Each of the four motors on our farm drone needs a shaft that keeps its outer rotor centred and stops it from flying off. Motor torque goes straight from the rotor to the propeller, so the shaft doesn't carry it.

Heights are from the lower face of the lower bearing. Two 6002 bearings, bore 15 mm and 9 mm wide, start at 0 and 28 mm, with a loose spacer between their inner rings. The rotor's cast cap has a 15.00 mm bore from 37 to 60 mm. On top of it lies the propeller's lower plate, 4.8 mm thick, with an 18.2 mm hole to be centred. Below the lower bearing 7 mm of height is free, 30 mm across.

Thrust pulls the cap upward, 400 N at most. Speed reaches 2,350 rpm. Spray and dust get in. 40,000 a year.

Thrust sets the shape. The cap pushes up against an 18 mm head on top of the shaft, and an M6 screw with its washer holds the foot under the lower bearing. The pull therefore never relies on a press fit: 400 N over the screw's 20 mm² is only 20 MPa.

The head stands 3 mm above the cap and centres the propeller plate with 0.1 mm all round. Below it, a 15.02 mm seat is pressed 0.02 mm tight into the cap. The rest is 14.99 mm, so the bearings slide on.

The foot ends 0.5 mm inside the lower bearing. Without that gap, the washer would meet the shaft first and leave the inner rings and their spacer loose.

Stainless 304 stands up to the spray. The shaft is turned from bar, tapped 13 mm deep and parted off, and both diameters are then ground, because turning alone won't hold these fits reliably.

A grinding wheel can't reach into a sharp corner between seat and head. It would leave a small radius, and the sharp edge of the cap's bore would ride on that instead of lying flat against the head. So the seat has a relief groove right under the head, 2 mm wide and 0.3 mm deep, in which the wheel runs out.

CAD program (CadQuery, mm):

```python
"""Rotor shaft. Z points up; the lower face of the lower bearing, the brief's zero, lies at Z = 33."""

import cadquery as cq

BEARING_ID = 15
BEARING_W = 9
BEARING_ZS = (33, 61)
HUB_Z = 93
SHAFT_HEAD = 18
PITCH = {3: 0.5, 4: 0.7, 5: 0.8, 6: 1, 8: 1.25}


def turned(profile):
    """Revolves a profile of (radius, z) about Z."""
    return cq.Workplane("XZ").polyline(profile).close().revolve(360, (0, 0, 0), (0, 1, 0))


def drilled_depth(d, depth):
    return depth + 3 * PITCH[d]


def tapped(d, depth):
    """A blind tapped hole that enters along -Z, with the drill's run-on and point."""
    core, deep = (d - PITCH[d]) / 2, drilled_depth(d, depth)
    return turned([(0, 1), (d / 2, 1), (d / 2, -depth), (core, -depth), (core, -deep), (0, -deep - 0.6 * core)])


BASE_TOP = BEARING_ZS[1] + BEARING_W
SHAFT_JOURNAL, SHAFT_SEAT, SHAFT_TOP, SHAFT_THREAD = BEARING_ID - 0.01, BEARING_ID + 0.02, HUB_Z + 3, 13
SHAFT_FOOT = BEARING_ZS[0] + 0.5  # short of the bearing's face, so that the screw clamps both inner rings and their spacer
RELIEF_W, RELIEF_DEPTH = 2, 0.3  # groove under the head, in which the grinding wheel runs out
SHAFT = [
    (SHAFT_JOURNAL / 2 - 0.5, SHAFT_FOOT),
    (SHAFT_JOURNAL / 2, SHAFT_FOOT + 0.5),
    (SHAFT_JOURNAL / 2, BASE_TOP),
    (SHAFT_SEAT / 2, BASE_TOP + 1),
    (SHAFT_SEAT / 2, HUB_Z - RELIEF_W),
    (SHAFT_SEAT / 2 - RELIEF_DEPTH, HUB_Z - RELIEF_W),
    (SHAFT_SEAT / 2 - RELIEF_DEPTH, HUB_Z),
    (SHAFT_HEAD / 2, HUB_Z),
    (SHAFT_HEAD / 2, SHAFT_TOP),
]

thread = tapped(6, SHAFT_THREAD).rotate((0, 0, 0), (1, 0, 0), 180).translate((0, 0, SHAFT_FOOT))

result = turned([(0, SHAFT_FOOT), *SHAFT, (0, SHAFT_TOP)]).cut(thread)
```
